Multichannel pipettes draw one liquid from this open, single-use trough, which stands loose on a bench. Heights are from the bench, and positions from the trough's centre.

- Holds 25 ml, with 15 and 25 ml shown to within 10%.
- Up to 12 tips dip in a straight row along the long centreline, at 9 mm pitch, the outer ones at ±49.5 mm. Their ends are 1 mm across.
- At most 1 ml remains when the liquid is 2 mm deep.
- Eight tips may press on the floor with 5 N in all; fingers pinch it with 5 N.
- Pours by either hand into a tube with a 15 mm mouth.
- Identical troughs nest either way round, five within 75 mm. They bear 20 N and part under 2 N.
- Within 170 x 80 x 35 mm, and 11 g.
- Water, buffers, dilute ethanol and bleach, 4 to 50 °C; gamma sterilised.
- 2,000,000 a year, at low cost.

At 11 g and two million a year, a thin formed skin is the natural choice: 0.8 mm HIPS sheet, thermoformed to about 0.4 mm, 9.3 g in all.

The trough hangs from its rim, and a skirt carries it down to a 153 x 69 mm flange. Its keel therefore clears the bench by 8.6 mm and cannot rock. The keel is level over 102 mm, enough for 12 tips. A 96° V leaves 0.6 ml at 2 mm depth, and steeper walls above it give the volume. Ledges at 21 and 25.5 mm height mark 15.1 and 24.9 ml.

Four corner grooves serve either hand; their floors climb 15° outwards, so liquid runs back.

Treads stiffen the long sides. Four pockets above the upper tread reach in under the rim and land on the next trough at 8.4 mm pitch, before the 5° walls wedge. Five stand 63.6 mm tall. The pockets are undercut, so the thin sides must spring off the tool.

The model, in CadQuery:

```python
"""Reservoir."""

import cadquery as cq
from math import cos, degrees, radians, sin, tan

WALL = 0.4  # drawn even at its mean; the keel thins to about 0.3 if a forming plug pre-stretches the sheet, and to 0.23 if not
HEIGHT = 30
FLANGE_L, FLANGE_W, FLANGE_R = 153, 69, 18
RIM_L, RIM_W, END_DRAFT = 124, 40, 9
RISERS, TREAD = [(22, 11), (7.5, 5), (-1, 5)], 2.1  # foot and draft of each riser (the last runs through the flange)
TURRET_X, TURRET_Y, TURRET_TOP_R, TURRET_FOOT_R = 55, 13, 10.3, 16
BEAK_OUT, BEAK_R, BEAK_DRAFT, BEAK_BLEND = 1.4, 4, 5, 12
LUG_X, LUG_W, LUG_DEEP, LUG_OVERHANG, LUG_BLEND = 32, 6, 3.1, 10, 2.5
MOUTH_L, MOUTH_W, CORNER_R, SIDE_DRAFT = 111, 25, 4, 20
DEPTH, KEEL_R, FLOOR_DRAFT = 21, 1, 48  # keel level over 102, for 12 tips at the 9 mm pitch of ANSI/SLAS 4
SPOUT_R, SPOUT_LIFT = 4, 0.8  # radius, and axis above the rim, at the turret's centre
SPOUT_TAPER, SPOUT_RISE, SPOUT_REACH = 12, 3, 13
MARK_X, MARK_L, MARK_DEEP = 21.5, 17, 1
MARK_Z = (21, 25.5)  # where the trough holds 15 and 25 ml
POINTER_R, POINTER_TIP_R, POINTER_OFF, POINTER_GAP = 1.3, 1.1, 0.4, 0.4
EDGE_R, MOUTH_R, THROAT_R, STEP_R, CREASE_R = 1, 0.9, 2, 1.2, 0.4
NOTCH_R, NOTCH_DRAFT = 1.5, 3
UP = (True, True, False)
CORNERS = [
    cq.Location((i * TURRET_X, j * TURRET_Y, 0), (0, 0, 1), j * (90 - i * 45)) for i in (1, -1) for j in (1, -1)
]
KEEL_Z = HEIGHT - DEPTH


def lean(height, draft):
    return height * tan(radians(draft))


def level(edges, z):
    """Those of the edges that lie flat at height z."""
    return [e for e in edges if all(abs(e.positionAt(u).z - z) < 0.01 for u in (0, 0.5, 1))]


def sharp(part, low, high, reach=FLANGE_L):
    """The edges of a part, between two heights and within reach of its middle, that are not yet blended."""
    normals = {}
    for face in part.val().Faces():
        middles = [(edge, edge.positionAt(0.5)) for edge in face.Edges()]
        middles = [(edge, m) for edge, m in middles if low <= m.z <= high and -reach <= m.x <= reach]
        for edge, m in sorted(middles, key=lambda pair: (pair[1].x, pair[1].z)):
            normals.setdefault(edge, []).append(face.normalAt(m))
    return [edge for edge, n in normals.items() if degrees(n[0].getAngle(n[-1])) > 5]


def trim(part, z, keep="<Z"):
    """The part below a height, or above it."""
    level_plane = cq.Face.makePlane(2 * FLANGE_L, 2 * FLANGE_L, (0, 0, z), (0, 0, 1))
    return part.split(level_plane).solids(keep).clean()


def cone(foot_r, top_r, height, seam=180):
    """An upright cone on the origin, with its seam at the given angle."""
    return cq.Solid.makeCone(foot_r, top_r, height).rotate(cq.Vector(0, 0, 0), cq.Vector(0, 0, 1), seam)


def prism(plane, half, grow, reach):
    """A symmetric section, given by its half from the top down, grown and drawn out both ways."""
    points = half[::-1] + [(-u, z) for u, z in half if u]
    section = cq.Workplane(plane).polyline(points).close()
    if grow:
        section = section.offset2D(grow, "intersection")
    return section.extrude(reach, both=True)


def notch(width, overhang, t):
    """The room over a level ledge, open toward -y. Its back rises from the origin, and overhangs by so many degrees."""
    section = cq.Sketch().rect(width + 2 * t, 4 * NOTCH_R + 2 * t).vertices().fillet(NOTCH_R + t)
    part = (
        cq.Workplane(origin=(0, -2 * NOTCH_R, -1))
        .placeSketch(section)
        .extrude(HEIGHT / 2, taper=-NOTCH_DRAFT)
        .rotate((0, 0, 0), (1, 0, 0), overhang + NOTCH_DRAFT)
    )
    return trim(part, -t, ">Z")


def turret(t):
    """A cone with its beak toward +x."""
    beak = cone(BEAK_R - t + lean(HEIGHT, BEAK_DRAFT), BEAK_R - t, HEIGHT)
    part = cq.Workplane(obj=cone(TURRET_FOOT_R - t, TURRET_TOP_R - t, HEIGHT)).union(
        beak.moved(cq.Location((TURRET_TOP_R + BEAK_OUT - BEAK_R, 0, 0)))
    )
    part = part.newObject(sharp(part, 1, HEIGHT - 1)).fillet(BEAK_BLEND + t)
    return trim(part, HEIGHT - t)


def sides(t):
    """The two stepped sides, with the stacking lugs sunk into their top risers."""
    stairs, y, z = [], RIM_W / 2, HEIGHT
    for foot, draft in RISERS:
        stairs += [(y, z), (y + lean(z - foot, draft), foot)]
        y, z = stairs[-1][0] + TREAD, foot
    lug_y, lug_z = stairs[1]
    lug = notch(LUG_W, LUG_OVERHANG, t).val()
    lugs = [
        lug.moved(cq.Location((0, 0, 0), (0, 0, 1), turn) * cq.Location((x, LUG_DEEP - lug_y, lug_z)))
        for turn in (0, 180)
        for x in (-LUG_X, LUG_X)
    ]
    part = prism("YZ", stairs, -t, TURRET_X).cut(cq.Workplane().newObject(lugs))
    part = part.newObject(sharp(part, lug_z + 1, HEIGHT - 1, LUG_X + LUG_W)).fillet(LUG_BLEND - t)
    for foot, _ in RISERS[:-1]:
        tread = level(sharp(part, 0, HEIGHT, TURRET_X - 1), foot - t)
        tread.sort(key=lambda e: abs(e.positionAt(0.5).y))
        part = part.newObject(tread[-2:]).fillet(STEP_R - t)
    return part.newObject(sharp(part, 0, lug_z + 1, TURRET_X - 1)).fillet(CREASE_R + t)


def skirt(t):
    """Stepped sides, plain ends and four turrets, on a plate that gives the flange."""
    ends = [(RIM_L / 2, HEIGHT), (RIM_L / 2 + lean(HEIGHT + 1, END_DRAFT), -1)]
    tower = turret(t).val()
    plate = cq.Workplane().box(FLANGE_L + 2, FLANGE_W + 2, 2, centered=UP).translate((0, 0, WALL - t - 2))
    part = (
        sides(t)
        .union(prism("XZ", ends, -t, TURRET_Y))
        .union(cq.Workplane().newObject([tower.moved(corner) for corner in CORNERS]))
        .union(plate)
    )
    creases = [
        e for e in sharp(part, -0.1, HEIGHT - 1, FLANGE_L / 2) if abs(e.positionAt(0.5).y) < FLANGE_W / 2
    ]
    part = part.newObject(creases).fillet(CREASE_R + t)
    return part.newObject(level(part.val().Edges(), HEIGHT - t)).fillet(EDGE_R - t)


def basin(t):
    """The room for the liquid: sloping walls and a V floor."""
    top = HEIGHT + 5
    apex = KEEL_Z + KEEL_R - KEEL_R / sin(radians(FLOOR_DRAFT))
    floor = prism("YZ", [(lean(top - apex, FLOOR_DRAFT), top), (0, apex)], t, MOUTH_L)
    floor = floor.edges("<Z").fillet(KEEL_R + t)
    walls = [(MOUTH_W / 2 - lean(HEIGHT - z, SIDE_DRAFT), z) for z in (top, KEEL_Z - 1)]
    ends = [(MOUTH_L / 2 - lean(HEIGHT - z, END_DRAFT), z) for z in (top, KEEL_Z - 1)]
    part = prism("YZ", walls, t, MOUTH_L).intersect(prism("XZ", ends, t, MOUTH_W))
    part = part.newObject(sharp(part, KEEL_Z, HEIGHT)).fillet(CORNER_R + t)
    part = part.intersect(floor)
    return part.newObject(sharp(part, 0, HEIGHT)).fillet(KEEL_R + t)


def trough(t):
    """The basin with four spouts and two fill marks: each a level ledge, and a pointer that runs down to it from the rim."""
    spout, flare = SPOUT_R + t / cos(radians(SPOUT_TAPER)), lean(SPOUT_REACH, SPOUT_TAPER)
    marks = [(x, MOUTH_W / 2 - lean(HEIGHT - z, SIDE_DRAFT), z) for x, z in zip((-MARK_X, MARK_X), MARK_Z)]
    ledge = notch(MARK_L, -NOTCH_DRAFT, t)
    ledge = ledge.newObject(level(ledge.val().Edges(), -t)).fillet(CREASE_R + t).val()
    ledges = [ledge.moved(cq.Location((x, y + MARK_DEEP, z))) for x, y, z in marks]

    channel = cone(spout + flare, spout - flare, 2 * SPOUT_REACH).moved(cq.Location((0, 0, -SPOUT_REACH)))
    tilt = cq.Location((0, 0, HEIGHT + SPOUT_LIFT), (0, 1, 0), 90 - SPOUT_RISE)
    channels = [channel.moved(corner * tilt) for corner in CORNERS]

    part = basin(t).union(cq.Workplane().newObject(channels)).union(cq.Workplane().newObject(ledges))
    part = trim(part, HEIGHT + 0.3)
    part = part.newObject(sharp(part, KEEL_Z, HEIGHT, MARK_X + MARK_L)).fillet(MOUTH_R - t)
    part = part.newObject(sharp(part, KEEL_Z, HEIGHT - 1)).fillet(THROAT_R - t)
    for mark in marks:
        pointer = cone(POINTER_TIP_R + t, POINTER_R + t, HEIGHT - mark[2] + 1, seam=-90)
        part = part.union(
            pointer.moved(cq.Location(mark, (1, 0, 0), -SIDE_DRAFT) * cq.Location((0, -POINTER_OFF, POINTER_GAP)))
        )
    part = trim(part, HEIGHT + 0.2)
    return part.newObject(sharp(part, KEEL_Z, HEIGHT, MARK_X + MARK_L)).fillet(STEP_R - t)


def form(t):
    """All that lies under one face of the shell."""
    part = skirt(t).cut(trough(t))
    return part.newObject(sharp(part, KEEL_Z, HEIGHT + 1)).fillet(MOUTH_R - t)


result = (
    cq.Workplane()
    .box(FLANGE_L, FLANGE_W, HEIGHT + 1, centered=UP)
    .edges("|Z")
    .fillet(FLANGE_R)
    .intersect(form(0))
    .cut(form(WALL))
)
```
